A robot's lift has a vertical ball screw between two aluminium uprights. This part steadies the screw's upper end. Datum: the screw's axis, at the underside of its upper bearing.

- Bearing: 15 x 32 x 9 mm, pressed on the screw. The steel screw is fixed 1.15 m below; temperature varies by 20 K.
- Uprights: front faces in the plane of the screw's axis, inner faces 65 mm to each side. M5 threads in the fronts, 93 and 107 mm to each side, 3 mm up.
- The rails on those faces end 15 mm below the datum; their blocks rise to 37 mm below it.
- A moving plate passes with its back 30 mm ahead of the uprights. It has an opening 92 mm wide, centred on the screw, whose floor stops 25 mm below the datum.
- Every closing gap stays at 25 mm or more (ISO 13854).
- Side force: under 100 N. 50 needed yearly.

The finger gap shapes this piece. The plate's back passes 30 mm ahead of the uprights, so whatever lies on their fronts may be 5 mm thick. Two ears of just that thickness carry the bridge. Countersunk M5 screws keep them flush, and the ears hang 12 mm down, which leaves 25 mm over the rail blocks.

The bearing needs more depth. Its boss stands 21 mm forward, 9 mm behind the plate's opening, and is 42 mm wide: 92 less 25 on each side. That leaves 5 mm of metal in front of the 32 mm bore. The rest of the body lies behind the faces, between the uprights.

Aluminium grows more than steel: 11 × 10⁻⁶ × 1150 × 20 = 0.25 mm. So the bearing floats in a bore 11 mm deep, 2 mm more than its width.

Thick body and thin ears come from one block of 6061-T6, 18 mm high plus the ears' drop, by milling.

CAD program (build123d, mm):

```python
"""Bridge. It lies between the uprights and hangs on two thin ears, a finger's gap behind the carriage plate."""

from build123d import *

RAIL_Y = 100
UPRIGHT = (60, 70)
BRIDGE_Z, BRIDGE_T, BRIDGE_BOSS, BRIDGE_EAR, BRIDGE_SCREWS = 1410, 18, 42, (5, 12), 14  # its ears: thickness, and how far they hang down
BRIDGE_SCREW_Z = BRIDGE_Z + (BRIDGE_T - BRIDGE_EAR[1]) / 2
X = Vector(1, 0, 0)
Z = Vector(0, 0, 1)
CLEAR = {2.5: 2.9, 3: 3.4, 4: 4.5, 5: 5.5, 6: 6.6, 8: 9}
SUNK_HEAD = {2.5: 4.7, 3: 6.72, 4: 8.96, 5: 11.2, 6: 13.44, 8: 17.92}  # ISO 10642; M2.5: ISO 14581
HOLES = []


def outline(points, plane=Plane.XZ):
    """A sketch through corners (u, v), or (u, v, radius) where they are round."""
    with BuildSketch(plane) as sketch:
        with BuildLine():
            Polyline(*[p[:2] for p in points], close=True)
        make_face()
        for u, v, *radius in points:
            if radius and radius[0]:
                fillet(sketch.vertices().sort_by_distance((u, v, 0))[0], radius[0])
    return sketch.sketch


def block(x, y, z, mode=Mode.ADD):
    """A block between two values along each axis."""
    with Locations((sum(x) / 2, sum(y) / 2, sum(z) / 2)):
        Box(abs(x[1] - x[0]), abs(y[1] - y[0]), abs(z[1] - z[0]), mode=mode)


def both(half):
    return (-half, half)


def on(way, level, points):
    """Places on a face that looks along way, at that level; points give the two other coordinates, in the order x, y, z."""
    k = [abs(v) for v in way].index(1)
    return [Location(Plane((*p[:k], level, *p[k:]), z_dir=way)) for p in points]


def bore(places, profile):
    """Takes out a round hole of that (diameter, depth) profile under each place."""
    points = [(0, 0, -profile[0][1]), *[(d / 2, 0, -z) for d, z in profile if d], (0, 0, -profile[-1][1])]
    cutter = Solid.revolve(Face(Wire.make_polygon(points)), 360, Axis.Z)
    add([place * cutter for place in places], mode=Mode.SUBTRACT)
    HOLES.extend((place, profile) for place in places)


def countersink(places, d, depth, under=0, heads=SUNK_HEAD):
    """With under, the head lies so far below a round surface."""
    head = heads[d] + 2 * under
    bore(places, [(head + 2 * under, -under), (CLEAR[d], (head - CLEAR[d]) / 2), (CLEAR[d], depth)])


def bridge_holes():
    return on(-X, -BRIDGE_EAR[0], [(y + a, BRIDGE_SCREW_Z - BRIDGE_Z) for y in both(RAIL_Y) for a in both(BRIDGE_SCREWS / 2)])


(ear, drop), inner = BRIDGE_EAR, RAIL_Y - UPRIGHT[1] / 2
half = [(-BRIDGE_BOSS / 2, BRIDGE_BOSS / 2, 9), (-ear, BRIDGE_BOSS / 2, 6.5), (-ear, 116), (0, 116), (0, 58, 6.5), (24, 58, 8)]
with BuildPart() as bridge:
    extrude(outline([(u, -v, *r) for u, v, *r in half] + half[::-1], Plane.XY), BRIDGE_T)
    for side in both(1):
        block((-ear, 0), (side * inner, side * 116), (-drop, 0))
    bore(on(-Z, 0, [(0, 0)]), [(32, 0), (32, 11), (27, 11), (27, BRIDGE_T)])  # floating 6002
    countersink(bridge_holes(), 5, ear)

result = bridge.part
```
